Each leg of our desk-top walker has two parallel links, front and rear, and one part should serve as both. That makes 2,400 a year. Measure from the hip pivot, downward.

At the hip, a fixed shoulder screw of 3.16 mm leaves 3.025 mm between the body's side and its 6.35 mm head. The next hip is 11.53 mm away. At 37.9 mm a plain dowel, 1.59 x 6.35 mm, joins the link to an ankle bar of 6.35 mm diameter. The bar has a slot 3.3 mm wide and 8.9 mm long for the link, and turns freely on the dowel. The floor is at 41.1 mm.

A 4.3 mm plastic ball drives the rear link fore and aft. It sits 10.1 mm down at mid-travel and 10.7 mm at the full swing of 19.4°. It pushes with up to 12.4 N if the leg jams. Side load at the ankle is 0.7 N. The shop can't ream holes of 1.6 mm and under.

I mill this from brushed 6061 plate in one set-up and nickel plate it. It is 3.15 mm thick, which leaves 0.15 mm in the ankle bar's slot. A pocket 0.2 mm deep under the screw's head brings the hip down to 2.95 mm, so the link turns with about 0.07 mm of end play. The hip bore is reamed to 3.20 mm.

The head is 10.16 mm across and clears its neighbour by 1.4 mm, or by 1.0 mm at full swing, when the other link's flank leans toward it. From there the link tapers to a 3.25 mm neck that can swing inside the bar.

The ball's slot tapers with the outline, so the walls beside it stay 1.7 to 1.8 mm. It leaves the ball 0.18 mm of play at full swing. The ball's 12.4 N bends one wall with about 18 MPa, and the side load adds about 3.

The dowel must stay put here. Its hole is milled round to 1.57 mm, checked with a plug gauge, and has a lead-in for pressing.

The model, in build123d:

```python
"""Leg link."""

from math import asin, cos, sin
from build123d import *

LEAD_IN = 0.3
LINK_T, LINK_HEAD, LINK_L = 3.15, 10.16, 44.96
LINK_PITCH = 37.9  # hip to ankle pin
LINK_NECK, LINK_NECK_AT = 3.25, 35
LINK_SLOT = [(9.35, 4.7), (18.4, 3.2)]  # depth under the hip and diameter of each end
HIP_BORE, HIP_POCKET, HIP_POCKET_DEPTH = 3.2, 6.9, 0.2  # under the screw's head
PIN_TIGHT = 1.57  # the shop can't ream this small, so the hole is milled round to a plug gauge; 0.03 tight after plating


def taper(start, start_d, end, end_d):
    """Two circles on the y axis and the tangents between them."""
    lean = asin((start_d - end_d) / 2 / (end - start))
    with BuildSketch() as shape:
        with BuildLine():
            a, b = [(d / 2 * cos(lean), y + d / 2 * sin(lean)) for y, d in ((start, start_d), (end, end_d))]
            way = 1 if end > start else -1
            Line(a, b)
            ThreePointArc(b, (0, end + way * end_d / 2), (-b[0], b[1]))
            Line((-b[0], b[1]), (-a[0], a[1]))
            ThreePointArc((-a[0], a[1]), (0, start - way * start_d / 2), a)
        make_face()
    return shape.sketch


tip = LINK_HEAD / 2 - LINK_L
with BuildPart() as link:
    with BuildSketch():
        add(taper(0, LINK_HEAD, -LINK_NECK_AT, LINK_NECK))
        with Locations((0, tip)):
            Rectangle(LINK_NECK, -tip - LINK_NECK_AT / 2, align=(Align.CENTER, Align.MIN))
        (top, top_d), (low, low_d) = LINK_SLOT
        add(taper(-top, top_d, -low, low_d), mode=Mode.SUBTRACT)
    extrude(amount=LINK_T)
    with Locations((0, 0, LINK_T)):
        Hole(HIP_POCKET / 2, HIP_POCKET_DEPTH)
    with Locations((0, 0, LINK_T - HIP_POCKET_DEPTH)):
        CounterSinkHole(HIP_BORE / 2, HIP_BORE / 2 + LEAD_IN, counter_sink_angle=90)
    with Locations((0, -LINK_PITCH, LINK_T)):
        CounterSinkHole(PIN_TIGHT / 2, PIN_TIGHT / 2 + LEAD_IN, counter_sink_angle=90)

result = link.part
```
